On a small watch dial with twelve ticks, which begin 5.3 mm from the centre, this hand shows the hours and must be told at a glance from a minute hand 5.8 mm long. It is carried by a 1.2 mm brass pipe that turns twice a day; measured from the movement's dial seat, the dial's surface is at 0.6 mm, the pipe ends at 0.9 mm, and the minute hand's underside passes at 1.05 mm. It has to stay put on its pipe through years of setting yet come off for service, should look like gold, and is wanted 300 times a year.

There is 0.45 mm between dial and minute hand. A hand 0.15 mm thick, set flush with the end of the pipe, leaves 0.15 mm free on both sides.

It is cut from brass strip, which is easily gilded, and its hole is then reamed to 1.19 mm. That is 0.01 mm under the pipe: enough to grip by friction, and a watchmaker's hand lifter can still draw it off. A ring of metal 0.5 mm wide round the hole bears the pressing.

The hand is 4.2 mm long, so it stops 1.1 mm short of the ticks and is clearly shorter than the minute hand. The blade swells from 0.6 mm at the centre to 0.9 mm halfway and narrows to 0.3 mm at the tip, which makes it easy to see and still points at one tick.

The part in CadQuery (millimetres):

```python
"""Hour hand."""

import cadquery as cq

HOUR_PIPE = 1.2
HAND_TIGHT = 0.01
HAND_T = 0.15
HAND_W = 0.9
HAND_TIP = 0.3
HUB_W = 0.5
HOUR_L = 4.2
length = HOUR_L
hole = HOUR_PIPE - HAND_TIGHT

hub = cq.Workplane("XY").circle(hole / 2 + HUB_W).extrude(HAND_T)
blade = (
    cq.Workplane("XY")
    .polyline([
        (0, -HAND_TIP),
        (length / 2, -HAND_W / 2),
        (length, -HAND_TIP / 2),
        (length, HAND_TIP / 2),
        (length / 2, HAND_W / 2),
        (0, HAND_TIP),
    ])
    .close()
    .extrude(HAND_T)
)
bore = cq.Workplane("XY").circle(hole / 2).extrude(HAND_T)

result = hub.union(blade).cut(bore)
```
